This cover closes the back of a height gauge's slider and guards its pinion from fingers and chips. Datum: X right from the column's middle, Y up from the slider's underside, Z forward from the column's middle plane.

It meets the front housing at Z = 6, on two overlapping rectangles: X −29.5 to 33.7, Y 3 to 113.2; and X −36.5 to 21.2, Y 0 to 110.2.

Passing through:
- column, 35 × 15, top and bottom
- stop screw, top, 5.5 wide, to Z −10.5
- frame heel, bottom, 14 wide, to Z −11.5
- jaw arm, bottom, X −33.7 to −22, to Z −3.2
- bearing shield, right, Y 50 to 82, to Z −19.5, rear corners rounded to 10
- frame, at the lever's corner, up to Y 110: flank at X 25.5, to Z −14; flange out to X 31.4, to Z 4.65

Fix to M3 threads at X ±12, Y 24 and 92, Z −14, and at X 31.7, Y 9.5, Z −3. A 2 mm key must reach a screw at Y 29.5, Z 0 from the right. A lever needs the corner beyond X 25.8, Y 85. Hand loads only; 4,000 yearly.

The cover takes only hand loads, so it is a painted ABS moulding with 1.8 mm walls and 1° of draft.

The bearing shield sets the depth. The back is arched, 22.5 mm behind the column's middle plane at mid-height and 15.5 mm at the ends. Its inner face lies about 1 mm behind the shield's rear edge, and the ends stay slim. The rectangle that reaches further left and down is only 13.5 mm deep.

The passing parts go through openings in the end and side walls that are open towards the parting face, so none needs a slide. The upper right corner is stepped in for the lever.

Four bosses of 9.8 mm reach in to the frame at Z = −14. They are hollow from outside, so the screw heads sit deep on 1.8 mm floors and no thick lump is left to sink.

The side screw's hole and the 3 mm key hole both face right, so one slide forms them together.

The model, in build123d:

```python
"""Rear cover."""

from build123d import *

COL_W = 35
COL_T = 15
MODULE = 0.5
TEETH = 20
CASE_X, CASE_Y, FACE = (-29.5, 33.7), (3, 113.2), 16.5
BAND_X, BAND_Y, BAND_Z = (-36.5, 21.2), (0, 110.2), 13.5
PARTING, WALL, BACK, CROWN, GAP = 6, 1.8, 15.5, 22.5, 0.3
BOARD_X = (-31, 31.4)
NOTCH_X, NOTCH_Y, SIDE_SCREW = 25.8, 85, (9.5, -3)
FRAME_X = (-22, 25.5)
FRAME_Y = (6, 110)
CHANNEL_X, CHANNEL_Z, RACK_ROOM, EAR_Z = (-COL_W / 2, 19.5), COL_T / 2 + 0.02, 14, 4.65
BRIDGE_Z = (-14, -CHANNEL_Z - 0.7)
COVER_SCREWS, COVER_BOSS = [(x, y) for x in (-12, 12) for y in (24, 92)], 9.8
POST_X = 31.7
GIB_SCREWS = (29.5, 86.5)
PITCH_R = MODULE * TEETH / 2
AXLE = (66, -(COL_T / 2 - MODULE + PITCH_R))
SHIELD_X, SHIELD_H, SHIELD_Z, SHIELD_R = (31, 35), 32, -19.5, 10
SHANK_T = 6.35
ARM_X = (-33.7, FRAME_X[0])
CUT = Mode.SUBTRACT


def mid(span):
    return sum(span) / 2


def size(span):
    return span[1] - span[0]


def about(centre, width):
    return centre - width / 2, centre + width / 2


def grown(span, by):
    return span[0] - by, span[1] + by


def patch(x, y, z, r=0):
    with BuildSketch(Plane.XY.offset(z)) as sketch:
        with Locations((mid(x), mid(y))):
            RectangleRounded(size(x), size(y), r) if r else Rectangle(size(x), size(y))
    return sketch.sketch


def block(x, y, z, r=0, taper=0, mode=Mode.ADD):
    """Feature: a rectangle over the spans x and y, extruded from z[0] to z[1]."""
    extrude(patch(x, y, z[0], r), amount=size(z), taper=taper, mode=mode)


def rounds(places, d, span, taper=0, mode=Mode.ADD, plane=Plane.XY):
    """Feature: bosses or holes, extruded over a span along the plane's normal."""
    with BuildSketch(plane.offset(span[0])) as sketch:
        with Locations(*places):
            Circle(d / 2)
    extrude(sketch.sketch, amount=size(span), taper=taper, mode=mode)


def cover_body(wall=0):
    with BuildPart() as body:
        block(grown(CASE_X, -wall), grown(CASE_Y, -wall), (PARTING, -CROWN - 1), 1.5, 1)
        with BuildSketch(Plane.YZ):
            with BuildLine():
                back = ThreePointArc((CASE_Y[0], wall - BACK), (mid(CASE_Y), wall - CROWN), (CASE_Y[1], wall - BACK))
                Polyline(back @ 0, (CASE_Y[0] - 5, FACE), (CASE_Y[1] + 5, FACE), back @ 1)
            make_face()
        extrude(amount=COL_W, both=True, mode=Mode.INTERSECT)
        fillet(body.faces().sort_by(Axis.Z)[0].edges(), 0.8)
        block(grown(BAND_X, -wall), grown(BAND_Y, -wall), (PARTING, wall - BAND_Z), 0.8 if wall else 1.5, 1)
        block((NOTCH_X - wall, 50), (NOTCH_Y - wall, 130), (PARTING, -CROWN - 1), 0.5 + wall, -1, CUT)  # room for the lever
    return body.part


def cover_room():
    with BuildPart() as room:
        add(cover_body(WALL))
        block(about(0, COL_W + 4 * GAP), grown(CASE_Y, 5), (PARTING, -COL_T / 2 - 0.4), taper=1)
        block(about(0, 7.5), about(CASE_Y[1], 8), (PARTING, -COL_T / 2 - 3.5), taper=1)  # passes the stop screw
        block(about(0, RACK_ROOM + 4 * GAP), about(BAND_Y[0], 6), (PARTING, WALL - BAND_Z), taper=1)  # passes the frame's heel
        block(grown(ARM_X, 2 * GAP), about(BAND_Y[0], 6), (PARTING, -SHANK_T / 2 - GAP), taper=1)
        block((CHANNEL_X[1], NOTCH_X + 0.8), (NOTCH_Y - 3, FRAME_Y[1] + 1.3), (PARTING, BRIDGE_Z[0] - GAP), taper=1)
        block((CHANNEL_X[1], BOARD_X[1] + 0.4), about(NOTCH_Y, 6), (PARTING, EAR_Z - GAP), taper=1)
        with BuildSketch(Plane.YZ.offset(SHIELD_X[0] - 1)) as shield:
            with Locations((AXLE[0], mid((SHIELD_Z - GAP, PARTING)))):
                Trapezoid(SHIELD_H + 4 * GAP, PARTING - SHIELD_Z + GAP, 89, rotation=180)
            fillet(shield.vertices().group_by(Axis.Y)[0], SHIELD_R)
        extrude(amount=size(SHIELD_X) + 1)
    return room.part


SIDE_SEAT = CASE_X[1] - 0.6


def cover_hole():
    with BuildPart() as hole:
        rounds([SIDE_SCREW], 3.4, (POST_X - 1, CASE_X[1]), plane=Plane.YZ)
        rounds([SIDE_SCREW], 8, (SIDE_SEAT, SIDE_SEAT + 30), plane=Plane.YZ)
        rounds([(GIB_SCREWS[0], 0)], 3, (POST_X - 1, SIDE_SEAT + 30), plane=Plane.YZ)  # for the lower gib screw's key; the upper lies open under the lever
    return hole.part


with BuildPart() as cover:
    add(cover_body())
    add([cover_room(), cover_hole()], mode=CUT)
    rounds(COVER_SCREWS, COVER_BOSS, (-CROWN, BRIDGE_Z[0]), 1)
    add(cover_body(), mode=Mode.INTERSECT)
    rounds(COVER_SCREWS, COVER_BOSS - 3, (-CROWN, BRIDGE_Z[0] - WALL), 1, CUT)
    rounds(COVER_SCREWS, 3.4, (-CROWN, BRIDGE_Z[0]), mode=CUT)

result = cover.part
```
